A drone's battery tray has to stand off the frame's roof plate at six points, and this piece sets the gap. Measured from the roof's top face, a 2 mm plate with 1.65 mm screw heads on it lies under the tray, and 1 mm thick battery straps run along the tray's underside above that plate. Four points are held by M3 screws and two by M4 eye bolts, all passing through the tray into posts below the roof. Tightening an M4 bolt presses on its stand-off with up to 3 kN, which outweighs the load of the packs. Rain can reach it. Allow for 240 a year.

The stack under the tray is 3.65 mm high at the screw heads, so a length of 4 mm clears it by 0.35 mm. It also leaves 1 mm between the straps and the plate beneath them. A longer collar would only lift the batteries.

I turn it from 8 mm bar in 6061-T6 and anodise it. The bore is 4.5 mm, which passes the M4 bolts and also the M3 screws, so one piece serves all six points and cannot be mixed up.

After a 0.3 mm chamfer on the outer edges, each end face has 27 mm² of contact. At 3 kN that is 111 MPa, against a yield of about 276 MPa, so the bolts stay tight.

The model, in OpenSCAD:

```openscad
// Tray collar.

$fn = 96;

M4_CLEAR = 4.5;
EDGE = 0.3;
COLLAR_L = 4;
CARRIER_POST_D = 8;
eps = 0.01;

// Upright rod with both rims chamfered
module chamfered_rod(d, h, c) {
    r = d / 2;
    rotate_extrude()
        polygon([
            [0, 0], [r - c, 0], [r, c],
            [r, h - c], [r - c, h], [0, h]
        ]);
}

module collar() {
    difference() {
        chamfered_rod(CARRIER_POST_D, COLLAR_L, EDGE);
        translate([0, 0, -eps])
            cylinder(d = M4_CLEAR, h = COLLAR_L + 2 * eps);
    }
}

collar();
```
